Under the strap that holds a patient's knuckles to a wrist trainer's hand board, the skin needs protection. The strap is 25 mm wide and 1.5 mm thick, and its centre line arches over the hand at a radius of 75 mm. Hand-tight, it pulls with about 20 N. The protection is sewn to the strap's inner side, with its middle 6 mm nearer the wrist than the strap's, and a folded 16 mm tape will bind its edges. It gets sweaty, is bent each time the strap is opened, and 5,000 a year are needed.

At 20 N round a 75 mm radius, a 25 mm strap presses on the skin with 20 / (75 x 25) = 11 kPa, and its edges press harder. A pad 40 mm wide reaches 13.5 mm past the strap on the wrist side and 1.5 mm on the finger side, which keeps the strap's edges off the skin. Soft foam 4 mm thick spreads the load only about 4 mm past an edge, so about 25 + 4 + 1.5 = 30.5 mm of the width carries it, and the mean comes down to about 20 / (75 x 30.5) = 9 kPa.

Cloth-faced neoprene foam, 4 mm thick, is soft enough to follow the arch and can be sewn through. It is cut flat on a steel-rule die as a plain rectangle about 65 mm long and takes its curve from the strap. That length covers 50° of the arch, over the knuckles, and leaves the strap's flanks free. The corners stay square because the binding tape covers the cut edges.

CAD program (CadQuery, mm):

```python
"""Knuckle pad."""

from math import cos, radians, sin
import cadquery as cq

CLOTH_T = 1.5
KNUCKLE_R, KNUCKLE_CENTRE = 75, (-6, -36.5)
PAD_W = 40
PAD_T = 4
PAD_ARC = (57, 109)


def polar(centre, r, angle):
    return (centre[0] + r * cos(radians(angle)), centre[1] + r * sin(radians(angle)))


def hoop(centre, r, first, last, lead=(2, 2)):
    """A path over one arc, with a short straight at each end."""
    a, b = polar(centre, r, first), polar(centre, r, last)
    middle = polar(centre, r, (first + last) / 2)
    return polar(a, lead[0], first - 90), a, middle, b, polar(b, lead[1], last + 90)


PAD_R = KNUCKLE_R - (CLOTH_T + PAD_T) / 2
outer, inner = [
    hoop(KNUCKLE_CENTRE, PAD_R + side, PAD_ARC[0] + 1, PAD_ARC[1] - 1, (1, 1))
    for side in (PAD_T / 2, -PAD_T / 2)
]

pad = (
    cq.Workplane("YZ")
    .moveTo(*outer[0])
    .lineTo(*outer[1])
    .threePointArc(outer[2], outer[3])
    .lineTo(*outer[4])
    .lineTo(*inner[4])
    .lineTo(*inner[3])
    .threePointArc(inner[2], inner[1])
    .lineTo(*inner[0])
    .close()
    .extrude(PAD_W / 2, both=True)
)

result = pad
```
